A dog's chest rests in a hard nylon shell, and this part goes between them. We need 200 a year. Each shell follows its own dog's scan, but one size of this part has to serve dogs of similar build.

Heights are from the floor:
- The shell's bowl is lowest at 254 mm, under the breastbone. At 358 mm it is about 187 mm wide inside. It runs about 200 mm along the body.
- Air vents in the shell begin at 359 mm and must stay open.
- Soft trims bind the shell's rim and the opening for the sound leg. They lap 4 mm and 6 mm onto the shell, with lips 3 mm thick on the skin's side. No step may be felt there.
- Load: 430 N at each trotting step, over about 20,000 mm².
- No more than 6 mm may be lost between shell and dog.
- Sweat, rain and daily wiping.

The pressure is low, 430 / 20,000 = 0.02 MPa, so soft foam will carry it. Closed cells keep sweat and rain out. I press it warm in a two-part mould, because the bowl curves both ways and a flat sheet would crease. One size then works only if the foam is soft enough to follow each shell.

It is 5 mm thick over most of the bowl. Over the last 18 mm before each trim it thins to 3.1 mm, so it meets the 3 mm lips almost flush. Its outline stops where the trims' laps end, so nothing overlaps.

The top edge lies at 358 mm, just under the lowest vent. No trim covers it there, so it is skived after pressing to a land of 0.8 mm, and the ribs slide over it without catching.

The part in FreeCAD (millimetres):

```python
"""Cradle cushion. Closed-cell foam, stuck into the whole bowl from throat to belly: under the breastbone, the stump and the ribs."""

import math
import FreeCAD as App
import Part
from FreeCAD import Vector

LEAD_IN = 0.6
MIDLINE = 84
WING_WALL = 2.5
BREAST_WALL = 3.2
WALL_BLEND_Z = (300, 380)
RIB = [(0, 1), (0.23, 0.97), (0.45, 0.885), (0.65, 0.75), (0.82, 0.56), (0.94, 0.34), (1, 0.08), (0.985, -0.14), (0.92, -0.34),
       (0.815, -0.53), (0.685, -0.69), (0.535, -0.83), (0.38, -0.94), (0.2, -0.995), (0, -1)]
CHEST = [(-100, 26, 328, 366, 402), (-96, 47, 298, 371, 434), (-87, 65, 272, 378, 462), (-72, 81, 256, 385, 484),
         (-50, 93, 251, 390, 498), (-25, 99, 251, 393, 505), (2, 101, 251, 394, 507), (29, 101, 251, 394, 507),
         (56, 101, 251, 394, 507), (83, 101, 252, 394, 507), (110, 101, 255, 394, 507), (137, 101, 260, 394, 507)]
RIM = [(0, -97, 302), (22, -95, 307), (43, -91, 324), (59, -86, 346), (72, -78, 373), (82, -65, 402), (85, -48, 426), (83, -31, 446),
       (77, -17, 461), (73, -2, 468), (73, 22, 468), (73, 50, 468), (73, 80, 468), (74, 100, 467), (81, 110, 455), (93, 107, 432),
       (101, 102, 398), (96, 90, 355), (82, 88, 318), (58, 90, 282), (30, 92, 258), (0, 93, 253)]
LEG_HOLE = [(35, -46, 259), (36, -64, 267), (46, -73, 287), (59, -75, 312), (73, -69, 342), (88, -52, 370), (98, -18, 382),
            (99, 16, 366), (88, 34, 332), (67, 34, 294), (46, 18, 266), (36, -16, 259)]
CUSHION_T, CUSHION_EDGE, CUSHION_TOP, FEATHER = 5, 3.1, 358, 18
SKIVE_LAND, SKIVE_ANGLE, SKIVE_DEPTH = 0.8, 82, 9  # the angle is that of the cutter
LEG_TRIM, RIM_TRIM = (2, 3, 6), (1.5, 2, 4)


def closed_spline(points):
    """A smooth closed curve with one unit of parameter from point to point."""
    curve = Part.BSplineCurve()
    curve.interpolate(Points=points, PeriodicFlag=True, Parameters=[float(k) for k in range(len(points) + 1)])
    return curve


def skin(rings):
    """A smooth solid through closed rings of points."""
    return Part.makeLoft([Part.Wire([closed_spline(r).toShape()]) for r in rings], True, False, False, 8)


def largest_face(solid):
    return max(solid.Faces, key=lambda f: f.Area)


def wall_at(z):
    """The cradle is stout at the breastbone and thin in the wings."""
    low, high = WALL_BLEND_Z
    return BREAST_WALL + (WING_WALL - BREAST_WALL) * min(max((z - low) / (high - low), 0), 1)


def chest_rings():
    ring = RIB + [(-across, up) for across, up in RIB[-2:0:-1]]
    return [[Vector(MIDLINE + half * across, y, mid + up * (top - mid if up > 0 else mid - bottom)) for across, up in ring]
            for y, half, bottom, mid, top in CHEST]


# The outside of the cradle, closed all round.
chest_face = largest_face(skin(chest_rings()))
chest_surface = chest_face.Surface


def way_out(spot):
    """The outward normal at a point of the cradle's outside."""
    u, v = chest_surface.parameter(spot)
    return chest_face.normalAt(u, v)


def on_chest(point):
    """The nearest point of the cradle's outside, and the way out there."""
    spot = chest_face.distToShape(Part.Vertex(point))[1][0][0]
    return spot, way_out(spot)


def flat_ended(rings, front, rear):
    """A solid through rings of points, the first and last of which are laid flat at these y."""
    for end, y in ((0, front), (-1, rear)):
        rings[end] = [Vector(p.x, y, p.z) for p in rings[end]]
    return skin(rings)


def within_chest(depth):
    """The body that lies depth(z) under the cradle's outside."""
    rings = [[p - way_out(p) * depth(p.z) for p in ring] for ring in chest_rings()]
    return flat_ended(rings, CHEST[0][0] + depth(CHEST[0][3]), CHEST[-1][0] - BREAST_WALL)


def edge_spots(points, back=0, step=12):
    """Evenly spaced points of the cradle's outside along a closed edge, or so far back from it, each with its way out."""
    curve = Part.BSplineCurve()
    curve.interpolate(Points=[on_chest(p)[0] for p in points], PeriodicFlag=True)
    line = curve.toShape()
    count = round(line.Length / step)
    spots = []
    for k in range(count):
        u = line.getParameterByLength(line.Length * k / count)
        spot, out = on_chest(line.valueAt(u))
        spots.append(on_chest(spot + out.cross(line.tangentAt(u)) * back))
    return spots


def rail(spots, height):
    """The closed line that runs so high over the spots."""
    return closed_spline([p + out * height for p, out in spots])


def rim(back=0):
    """The nylon's edge from the belly round both wings, or a line so far back from it."""
    line = [(MIDLINE + out, y, z) for out, y, z in RIM[::-1]] + [(MIDLINE - out, y, z) for out, y, z in RIM[1:-1]]
    return edge_spots([Vector(*p) for p in line], RIM_TRIM[1] + back)


def leg_hole(back=0):
    """The nylon's edge round the sound leg, or a line so far back from it."""
    return edge_spots([Vector(MIDLINE + out, y, z) for out, y, z in LEG_HOLE], back)


def trim_band(spots, reach):
    """A band that stands square through the cradle's wall along a closed line, with its seam at the highest spot."""
    highest = max(range(len(spots)), key=lambda k: spots[k][0].z)
    inner, outer = rail(spots, -reach), rail(spots, reach)
    for line in (inner, outer):
        line.setOrigin(highest + 1)
    return Part.makeRuledSurface(inner.toShape(), outer.toShape())


def trimmed(solid, band):
    """Of the pieces that the band cuts, the one that reaches lowest."""
    pieces = solid.generalFuse([band])[0].Solids
    return min(pieces, key=lambda s: s.optimalBoundingBox().ZMin)


def cushion_edges():
    """Where the cushion meets the two trims."""
    return rim(RIM_TRIM[2]), leg_hole(LEG_TRIM[2])


def cushion_skive(room, steps=60, fine=100):
    """The funnel that the cushion's top edge is skived to."""
    level = Part.makePlane(300, 300, Vector(MIDLINE - 150, -150, CUSHION_TOP))
    mouth = room.common(level).Faces[0]
    up, slope = mouth.normalAt(0, 0), math.tan(math.radians(SKIVE_ANGLE / 2))
    line = mouth.OuterWire.discretize(Number=steps * fine + 1)
    spots = [(line[k], up.cross(line[k + 1] - line[k]).normalize()) for k in range(0, steps * fine, fine)]
    return skin([[spot + inward * (SKIVE_LAND + drop * slope) - Vector(0, 0, drop) for spot, inward in spots]
                 for drop in (SKIVE_DEPTH, -LEAD_IN)])


def cushion_dog(room, edges, around=96, along=40):
    """The body inside the cushion's skin side, which thins towards the cushion's edges."""
    lines = [[tuple(p) for p in rail(spots, -BREAST_WALL).discretize(Deflection=0.01)] for spots in edges]
    wall = largest_face(room)
    u0, u1, v0, v1 = wall.ParameterRange

    def skin_side(u, v):
        u, v = u0 + u * (u1 - u0), v0 + v * (v1 - v0)
        spot = wall.valueAt(u, v)
        here = tuple(spot)
        gaps = [abs(CUSHION_TOP - spot.z), *(min(math.dist(here, p) for p in line) for line in lines)]
        full = math.prod(math.sin(math.pi / 2 * min(gap / FEATHER, 1)) ** 2 for gap in gaps)
        return spot - wall.normalAt(u, v) * (CUSHION_EDGE + (CUSHION_T - CUSHION_EDGE) * full)

    rings = [[skin_side(i / around, k / along) for i in range(around)] for k in range(along + 1)]
    return flat_ended(rings, wall.valueAt(u0, v0).y + CUSHION_EDGE, wall.valueAt(u0, v1).y - CUSHION_EDGE)


room = within_chest(wall_at)
edges = cushion_edges()
above = Part.makeBox(300, 300, 200, Vector(MIDLINE - 150, -150, CUSHION_TOP))

cushion = room.cut(above).cut(cushion_dog(room, edges))
for spots in edges:
    cushion = trimmed(cushion, trim_band(spots, BREAST_WALL + CUSHION_T))
cushion = cushion.cut(cushion_skive(room))

result = cushion
Part.show(result)
```
